A servo motor must hang from the bearing block of a slide's drive shaft, and this part joins the two, 2,000 times a year. From the shaft's axis, the block's face has M4 threads 11 mm fore and aft, 14 mm up and down, round a flush 26 mm bearing that has to be kept in; a pulley turns on the shaft, its 20 mm hub starting 2 mm off that face and its 39 mm rim 8 mm off; the motor's axis lies 79.6 mm behind and must shift 1.5 mm either way, its 23 mm pulley goes through the part, and its carrier has M4 threads 25 mm fore and aft, 17 mm up and down, of the motor's axis. The motor's cover hangs on the same part by M3 threads 29.5 mm behind, 13 mm up and down, and 117 mm behind at axis height; inside, it leaves 22 mm above and below and 122.5 mm behind, less 6.6 mm posts at 19.5 mm in front and 115 mm behind, 21 mm up and down. The belt pulls 95 N, 13 mm off the block's face.

Everything here is holes in one plane, so the part is a flat plate of 3 mm mild steel, laser-cut and zinc-plated.

It is 134 x 43 mm, half a millimetre inside the cover above and below. Corner chamfers of 6.5 mm clear the cover's posts, and a rounded ear reaches back to the rear cover screw.

The hole at the shaft is 22 mm, smaller than the 26 mm bearing, so the plate also keeps the bearing in its bore. The pulley's 20 mm hub turns in the same hole with 1 mm all round, and the 4 mm heads of the block's screws end 1 mm short of its rim. Four slots, 4.5 mm wide with 3 mm of travel, let the motor shift to tension the belt. The window between them is 25 mm high and 28 mm long, and the motor goes in with its pulley already on.

The belt's pull bends the plate between block and motor. Across the two front slots, where 34 mm of width remains, that gives 95 x 11.5/51 = 21 MPa, a small part of what the steel bears.

The model, in build123d:

```python
"""Motor mount plate. u from the drive shaft's axis."""

from build123d import *

AXIS_Z = 26
DRIVE_X = 817
MOTOR_CENTRES = 79.62
ADJUST = 3
MOUNT_SCREW = (11, 14)
BEARING_SHOULDER_D = 22
WEB_SCREW_X = 846.5
WEB_SCREW_DZ = 13
RIB_SCREW_X = 934
STEEL_T, MOUNT_PLATE_X, MOUNT_PLATE_H, MOUNT_PLATE_CHAMFER, HUB_WINDOW = 3, (798, 932), 43, 6.5, 25
EAR_X, EAR_H = 938.8, 16  # the mount plate's ear on the cover's rib
MOTOR_LOCK = (25, 17)
CLEARANCE = {2.5: 2.9, 3: 3.4, 4: 4.5}
SIDES = (-1, 1)


def four(a, b):
    return [(i * a, j * b) for i in SIDES for j in SIDES]


WEB_SCREWS = [(WEB_SCREW_X, AXIS_Z + s * WEB_SCREW_DZ) for s in SIDES]
COVER_SCREWS = WEB_SCREWS + [(RIB_SCREW_X, AXIS_Z)]

(u0, u1) = (x - DRIVE_X for x in MOUNT_PLATE_X)
with BuildPart() as plate:
    with BuildSketch() as flat:
        with Locations(((u0 + u1) / 2, 0)):
            Rectangle(u1 - u0, MOUNT_PLATE_H)
        chamfer(flat.vertices(), MOUNT_PLATE_CHAMFER)
        with Locations((u1, 0)):
            RectangleRounded(2 * (EAR_X - MOUNT_PLATE_X[1]), EAR_H, 3)
        Circle(BEARING_SHOULDER_D / 2, mode=Mode.SUBTRACT)
        with Locations(four(*MOUNT_SCREW)):
            Circle(CLEARANCE[4] / 2, mode=Mode.SUBTRACT)
        with Locations([(x - DRIVE_X, z - AXIS_Z) for x, z in COVER_SCREWS]):
            Circle(CLEARANCE[3] / 2, mode=Mode.SUBTRACT)
        with Locations((MOTOR_CENTRES, 0)):
            SlotCenterToCenter(ADJUST, HUB_WINDOW, mode=Mode.SUBTRACT)
            with Locations(four(*MOTOR_LOCK)):
                SlotCenterToCenter(ADJUST, CLEARANCE[4], mode=Mode.SUBTRACT)
    extrude(amount=STEEL_T)

result = plate.part
```
